- Two of these hold a camera shelf on a round cross tube. Slackened, they slide and turn on it, to balance the camera.
- Datum: the tube's axis, x along it, z up. Tube 25 mm outside, carbon fibre.
- The shelf lies flat at z = 14. Two M3 screws come down through it at y ±20.2 and reach 5.2 mm below its underside.
- It must be released and locked from below, with the camera in place.
- Load for the pair: 40 N down, and 5 N m about the tube if the tilt drive stalls.
- Outdoors, dry; light.
- 400 a year.

The clamp needs a flat top for the shelf and a ring that closes evenly on a thin tube. I mill both in one profile from 6061 bar, 10 mm wide. The ring's wall is 2 mm, or 1.5 mm under the shelf, and a central rib 2 mm wide brings it to 3.5 mm where it bends.

A 1 mm slit at the front lets the ring close. The lower jaw has a clearance hole, and an M3 × 10 screw comes up through it into the block above. That block's thread runs right through at y = −20.2, so the shelf's front screw uses its upper end. The two screws stop 2.3 mm apart, and one tapped hole does both jobs.

At the back nothing has to close, so the top is only an ear 4.5 mm thick. The grip at 5 N m is to be tested.

The part in FreeCAD (millimetres):

```python
"""Shelf clamp. A ribbed ring with a flat top. It is slit at the front, where a screw from below draws it shut."""

import math
import FreeCAD as App
import Part
from FreeCAD import Vector

TUBE_D = 25
M3 = 3
M3_CLEAR = 3.4
SLIT = 1
RING_D = 29
RING_RIB = (32, 2)
PERCH_W = 10
PERCH_SEAT = 14
PERCH_HALF = 23.5
PERCH_EAR = 4.5
PERCH_JAW = 3.5
PERCH_BOLT = 20.2
PERCH_R = 2.2


def about_x(half):
    return [*half, *[(c[0], -c[1], *c[2:]) for c in reversed(half)]]


def drill(shape, points, diameter):
    holes = [Part.makeCylinder(diameter / 2, 2 * RING_D, Vector(x, y, -RING_D)) for x, y in points]
    return shape.cut(holes)


ear = PERCH_SEAT - PERCH_EAR
layers = []
for across, wide in ((RING_D, PERCH_W), RING_RIB):
    r = across / 2

    # fillet between the ear and the ring
    ear_mid = Vector(0, r + PERCH_R * (1 - math.sqrt(0.5)), ear - PERCH_R * (1 - math.sqrt(0.5)))
    ear_start = Vector(0, r, ear - PERCH_R)
    ear_end = Vector(0, r + PERCH_R, ear)

    # fillet between the jaw and the ring
    drop = PERCH_JAW + PERCH_R
    centre = Vector(0, -math.sqrt((r + PERCH_R) ** 2 - drop ** 2), -drop)
    chin_start = Vector(0, centre.y, -PERCH_JAW)
    chin_end = centre * (r / (r + PERCH_R))
    halfway = (chin_start - centre) + (chin_end - centre)
    chin_mid = centre + halfway * (PERCH_R / halfway.Length)

    outline = Part.makePolygon([
        ear_end,
        Vector(0, PERCH_HALF, ear),
        Vector(0, PERCH_HALF, PERCH_SEAT),
        Vector(0, -PERCH_HALF, PERCH_SEAT),
        Vector(0, -PERCH_HALF, -PERCH_JAW),
        chin_start,
    ])
    profile = Part.Wire([
        Part.LineSegment(Vector(0, r, 0), ear_start).toShape(),
        Part.Arc(ear_start, ear_mid, ear_end).toShape(),
        *outline.Edges,
        Part.Arc(chin_start, chin_mid, chin_end).toShape(),
        Part.Arc(chin_end, Vector(0, 0, -r), Vector(0, r, 0)).toShape(),
    ])
    profile.translate(Vector(-wide / 2, 0, 0))
    layers.append(Part.Face(profile).extrude(Vector(wide, 0, 0)))

part = layers[0].fuse(layers[1]).removeSplitter()
part = part.cut(Part.makeCylinder(TUBE_D / 2, PERCH_W, Vector(-PERCH_W / 2, 0, 0), Vector(1, 0, 0)))
part = part.cut(Part.makeBox(PERCH_W, RING_D, SLIT, Vector(-PERCH_W / 2, -RING_D, -SLIT / 2)))
part = drill(part, about_x([(0, PERCH_BOLT)]), M3)
part = part.cut(Part.makeCylinder(M3_CLEAR / 2, RING_D, Vector(0, -PERCH_BOLT, -RING_D)))

result = part
Part.show(result)
```
